Detergent has to be drawn into a pressure washer's outlet, where 6.9 L/min flows, when the lance is set to a soft spray and the pressure after this piece is about 1.0 MPa; at full spray, with more than 9 MPa after it, it must draw nothing. It screws into an M10 x 1 port, 14 mm deep, whose mouth is sunk 15 mm wide and 1.15 mm deep for an 11.5 x 1.5 O-ring. At its other end it takes a hose nut M14 x 1.5 with a 60 degree sealing cone and an 11 mm mouth, and at its side a non-return hose barb with 6 mm of M6 x 1 thread; it stands up to 15 MPa, wet with detergent, and 60,000 are needed a year.

A jet pump does this without moving parts, because its suction disappears when the pressure behind it rises. I size it for 1.0 MPa.

A 1.5 mm jet gives 6.9 L/min / 1.77 mm² = 65 m/s. In a 2.2 mm throat the water slows to 30 m/s, and that mixing recovers about 1.05 MPa. The bore then widens in steps to 3.2 and 6 mm and recovers a little more, so I expect about 1.2 MPa. The margin is small and must be tested.

The barb's port meets the throat just past the jet, where the pressure is lowest. It is tapped M6 in one flat, 7 mm deep.

I turn the piece from 20 mm hexagon bar in brass C360, which resists water and detergent and drills well at these small sizes. The hexagon takes the spanner, and its shoulder covers the O-ring's seat. The outlet end has the M14 x 1.5 thread and the 60 degree cone that the hose nut needs.

The model, in FreeCAD:

```python
"""Injector."""

from math import cos, radians, sin, sqrt, tan

import FreeCAD as App
import Part
from FreeCAD import Vector

HEX = {"Injector": 20}

# where each hole starts and the way it runs
BOTTOM = (Vector(0, 0, 0), Vector(0, 0, 1))
TOP = (Vector(0, 0, 43), Vector(0, 0, -1))
CROSS = (Vector(0, 10, 19), Vector(0, -1, 0))


def drilled(d, depth, place):
    """A drilled hole with its conical point beyond the full depth."""
    start, way = place
    bore = Part.makeCylinder(d / 2, depth, start, way)
    point = Part.makeCone(d / 2, 0, 0.3 * d, start + way * depth, way)
    return bore.fuse(point)


flats = HEX["Injector"]

shank = Part.makeCylinder(10 / 2, 10)
shank = shank.makeChamfer(0.6 * 1, [e for e in shank.Edges if e.CenterOfMass.z < 0.01])

neck = Part.makeCylinder(8.6 / 2, 2, Vector(0, 0, 10))

corners = [
    Vector(flats / sqrt(3) * cos(radians(60 * i)), flats / sqrt(3) * sin(radians(60 * i)), 12)
    for i in range(6)
]
hexagon = Part.Face(Part.makePolygon(corners + corners[:1])).extrude(Vector(0, 0, 14))

relief = Part.makeCylinder(11.8 / 2, 3, Vector(0, 0, 26))

union = Part.makeCylinder(14 / 2, 14, Vector(0, 0, 29))
union = union.makeChamfer(0.6 * 1.5, [e for e in union.Edges if e.CenterOfMass.z > 42.99])

piece = shank.multiFuse([neck, hexagon, relief, union])

for d, depth, place in [
    (4.5, 12.5, BOTTOM),
    (1.5, 17.3, BOTTOM),
    (6, 7, TOP),
    (3.2, 12, TOP),
    (2.2, 25.5, TOP),
]:
    piece = piece.cut(drilled(d, depth, place))

# DIN 7631 union, M14 x 1.5: a 60 degree seat with an 11 mm mouth
slope = 2 * tan(radians(30))
lead = Part.makeCone((6 + slope * 4.3) / 2, (6 - slope * 0.2) / 2, 4.3 + 0.2, *TOP)
piece = piece.cut(lead)

tap = Part.makeCylinder(6 / 2, 7, *CROSS).fuse(drilled(5, 8.5, CROSS))
piece = piece.cut(tap)

result = piece.removeSplitter()
Part.show(result)
```
